- Purpose: hang a powered hip unit on a belt rail, so that its height and its fore-and-aft place can be set.
- Datum: mid-height of the rail's slot, in line with the nut plate's two threads, on the rail's outer face; x along the rail, y up, z outward.
- Rail: slot 13 high, between lips 3.3 thick. A steel nut plate behind the lips has M3 threads at y = ±4. The hanger must slide along the slot with the nut fitted.
- A clamp occupies the rail's face from x = 21.
- Hip unit: a guide 30 long, at y = -8 to 22 in its zero setting. Its channel is 24.5 wide, from z = 4.5 to 7.65; behind it two lips leave a gap of 16.8.
- The unit's latch tooth, 8 wide and 2.55 thick, enters at y = -15.9 to z = 5.1. Its flanks lean 15 deg, rising towards the rail.
- Settings: 15 down to 5 up, in steps of 5, with 0.6 of run-on at each end. The unit must not come off in use.
- Twist about z: 4.4 N m, with short blows of 20 N m.
- 100 a year.

Rail and hip unit are only a few millimetres apart, so one sintered PA12 piece does both slides; its stepped back and leaning slots need no tooling.

The tongue is 24 mm wide and 2.66 thick, which leaves 0.25 mm of play a side in the guide. A 16 mm neck backs it all along and passes between the guide's lips. Five blind slots, 10.5 x 2.9 mm at 5 mm pitch, lean 15 deg with the tooth.

The key is 24 x 12.6 mm and reaches 3.5 mm from the neck to the nut plate. The lips are 3.3, so the screws tighten on the key and the hanger still slides.

A wider head stops the unit at the top. At the bottom two screws in the foot's sides do it; they go in after the unit is on.

Over the 30 mm guide, 4.4 N m means at least 147 N at each end. The 20 N m blow gives 667 N and is to be tested.

The part in build123d (millimetres):

```python
"""Hanger. The tongue that the hip unit latches on, backed all along by its neck. Its key runs in the rail's slot, and spaces it from the slot nut so that it slides.

The origin is on the hip axis, in the plane of the hip unit's inner face; the brief's datum lies at (0, 76, -8.5)."""

import math
from build123d import *

UNIT_Y = 108
HIP_TOP = 100
PIVOT_DOWN = 20
PIVOT_Z = 3.2
TOOTH_R = (19.2, 21.75)
RACK_PITCH, RACK_SLOT, RACK_R, RACK_LEAN = 5, (10.5, 2.9), 1.2, 15  # the slots lean with the tooth's flanks
RUN_ON = 0.6                                # the unit runs this far past its end settings, so that the tooth drops in freely
LINK_T = 2.66
LINK_GAP = 1.1
LINK_IN = -LINK_GAP - LINK_T                # the tongue's inner face
LINK_W = 35
WEB_T = 1.5
BELT_Y = 91
RAIL_UP = 76
RAIL_T = 7
RAIL_SLOT_H = 13
RAIL_FACE = BELT_Y + WEB_T + RAIL_T - UNIT_Y
TONGUE_W, TONGUE_Y, NECK_WIDE = 24, (38, 106), 16
KEY_L = 24
SLIDE_PLAY = 0.2
HANGER_SCREWS = [(0, -4), (0, 4)]
HIP_GUIDE_Y = (68, 98)
HIP_TRAVEL = (-15, 5)
RAIL_LIP = 3.3
HIP_SLIDE = (HIP_TRAVEL[0] - RUN_ON, HIP_TRAVEL[1] + RUN_ON)
END_SCREW = (HIP_GUIDE_Y[0] + HIP_SLIDE[0] - 2.2, -6.6)                         # y and z; their heads keep the leg on the tongue
ON_FLOOR = (Align.CENTER, Align.CENTER, Align.MIN)
HANGING = (Align.CENTER, Align.CENTER, Align.MAX)


def block(xs, ys, zs, mode=Mode.ADD):
    """A box between these coordinates, in the part that is being built."""
    with Locations((sum(xs) / 2, sum(ys) / 2, sum(zs) / 2)):
        Box(*(abs(b - a) for a, b in (xs, ys, zs)), mode=mode)


def posts(places, d, zs, mode=Mode.ADD):
    """Upright cylinders between two heights, in the part that is being built."""
    with Locations(*[(x, y, min(zs)) for x, y in places]):
        Cylinder(d / 2, abs(zs[1] - zs[0]), align=ON_FLOOR, mode=mode)


def bores(places, d, zs):
    posts(places, d, zs, Mode.SUBTRACT)


def sinks(places, d, z, way):
    """90 degree countersinks or lead-ins of diameter d in the face at z; way is +1 if that face looks up."""
    with Locations(*[Location((x, y, z), (0 if way > 0 else 180, 0, 0)) for x, y in places]):
        Cone(0, d / 2, d / 2, align=HANGING, mode=Mode.SUBTRACT)


def pad_shape(width, ys, radius, z=0, x=0):
    with BuildSketch(Plane.XY.offset(z)) as sketch:
        with Locations((x, sum(ys) / 2)):
            RectangleRounded(width, abs(ys[1] - ys[0]), radius)
    return sketch.sketch


RACK_Y = (RACK_SLOT[1] / 2 - TOOTH_R[1]) / math.cos(math.radians(RACK_LEAN)) + (PIVOT_Z + LINK_GAP) * math.tan(math.radians(RACK_LEAN))


def rack_slots(ys):
    """The slots for a lever's tooth, whose mouths lie at these y in the outer face of the tongue."""
    with BuildPart() as part:
        with BuildSketch(*[Location((0, y, -LINK_GAP), (RACK_LEAN, 0, 0)) for y in ys]):
            RectangleRounded(*RACK_SLOT, RACK_R)
        extrude(amount=2 * LINK_T, both=True)
        block((-LINK_W, LINK_W), (min(ys) - RACK_PITCH, max(ys) + RACK_PITCH), (LINK_IN, 0), Mode.INTERSECT)
    return part.part


def end_screws():
    """In both sides of the hanger's foot; z points outward."""
    return [Plane((side * NECK_WIDE / 2, *END_SCREW), z_dir=(side, 0, 0)).location for side in (-1, 1)]


tooth, back = HIP_TOP - PIVOT_DOWN + RACK_Y, RAIL_FACE + SLIDE_PLAY
neck, screws = (-NECK_WIDE / 2, NECK_WIDE / 2), [(x, RAIL_UP + y) for x, y in HANGER_SCREWS]
with BuildPart() as part:
    extrude(pad_shape(TONGUE_W, TONGUE_Y, 2, LINK_IN), LINK_T)
    chamfer(part.edges().filter_by(Axis.X).group_by(Axis.Y)[0], 0.8)
    block(neck, (TONGUE_Y[0] + 1, TONGUE_Y[1]), (back, LINK_IN))
    block(neck, (END_SCREW[0] - 4, END_SCREW[0] + 4), (END_SCREW[1] - 3, back))
    block((-TONGUE_W / 2 + 2, TONGUE_W / 2 - 2), (HIP_GUIDE_Y[1] + HIP_SLIDE[1], TONGUE_Y[1]), (back, LINK_IN))
    key = RAIL_SLOT_H / 2 - SLIDE_PLAY
    extrude(pad_shape(KEY_L, (RAIL_UP - key, RAIL_UP + key), 2, back), -SLIDE_PLAY - RAIL_LIP)
    add(rack_slots([tooth + lift for lift in range(HIP_TRAVEL[0], HIP_TRAVEL[1] + 1, RACK_PITCH)]), mode=Mode.SUBTRACT)
    bores(screws, 3.4, (RAIL_FACE - RAIL_LIP, -LINK_GAP))
    sinks(screws, 6.72, -LINK_GAP, 1)
    with Locations(*end_screws()):
        Cylinder(0.85, 7.2, align=HANGING, mode=Mode.SUBTRACT)

result = part.part
```
